A floor track for a welding robot rests on two parallel side members, and this is one of them. It fills the 3,920 mm between two end bulkheads, each with a tapped M20 hole that opens into it, may be up to 170 mm high and 120 mm wide, and stands on feet welded to its outer face 555 and 1,665 mm either side of mid-length. A rail on its top presses with up to 10 kN anywhere along it, and it may sag 0.2 mm between feet. Measured from mid-length, with plus to the right as seen from outside, and from mid-height, its outer face takes M8 screws at ±1,819 and ±1,851 mm, 10 mm up; M6 screws at 368 and 392 mm, 15 mm up; and an M8 earth screw at 300 mm, at mid-height. Nobody can reach behind that face once the beam is welded. The shop needs 120 a year.

The sag limit and the blind screws settle the section. I take S235 box tube, 150 x 100 x 10 mm, sawn to 3,920 mm.

With 10 kN midway between feet 1,110 mm apart, it sags 10,000 x 1,110³/(48 x 210,000 x 12.6 million) = 0.11 mm. A 5 mm wall would give 0.20 mm, which leaves nothing for the feet to yield.

The 10 mm wall also holds the screws. No nut can be put inside, so the holes are tapped straight through the outer wall, where M8 finds eight pitches of thread. The inner wall stays whole. The holes are tapped in a jig after welding and stress relief, so that they are true to the finished beam. Until then only the bulkheads' M20 holes vent the tube, so they must stay open during welding and in the furnace. A closed tube also resists the twist from feet that stand to one side of the rail.

CAD program (CadQuery, mm):

```python
"""Rack tube."""

import cadquery as cq

TRACK_L = 4000
END_T = 20
END_X = TRACK_L / 2 - END_T
BEAM_Z = 50
TUBE_W, TUBE_H, TUBE_R = 100, 150, 15
TUBE_WALL, BULKHEAD_T = 10, 20
TUBE_L = 2 * (END_X - BULKHEAD_T)
BEAM_MID = BEAM_Z + TUBE_H / 2
FLAG_X = 1835
FLAG_SCREW_X = 16
FLAG_SCREW_Z = 135
HOME_SCREW_X = 12
HOME_SCREW_Z = 140
SADDLE_X = 100
HOME_U = 280
BEAM_EARTH_X = 300
SIDES = (-1, 1)
FLAG_HOLE_XS = [a * FLAG_X + b * FLAG_SCREW_X for a in SIDES for b in SIDES]
HOME_HOLE_XS = [SADDLE_X + HOME_U + s * HOME_SCREW_X for s in SIDES]


def make_plain_tube():
    # The rail lies on a strip welded on top. Drilling that strip for the rail's screws dimples the tube's top wall; the dimples are left out
    bore = (
        cq.Workplane("XY")
        .box(TUBE_L, TUBE_W - 2 * TUBE_WALL, TUBE_H - 2 * TUBE_WALL)
        .edges("|X")
        .fillet(TUBE_R - TUBE_WALL)
    )
    return cq.Workplane("XY").box(TUBE_L, TUBE_W, TUBE_H).edges("|X").fillet(TUBE_R).cut(bore)


result = (
    make_plain_tube()
    .copyWorkplane(cq.Workplane("XZ", origin=(0, -TUBE_W / 2, 0)))
    .pushPoints([(x, FLAG_SCREW_Z - BEAM_MID) for x in FLAG_HOLE_XS] + [(BEAM_EARTH_X, 0)])
    .hole(8, TUBE_WALL + 1)
    .pushPoints([(x, HOME_SCREW_Z - BEAM_MID) for x in HOME_HOLE_XS])
    .hole(6, TUBE_WALL + 1)
)
```
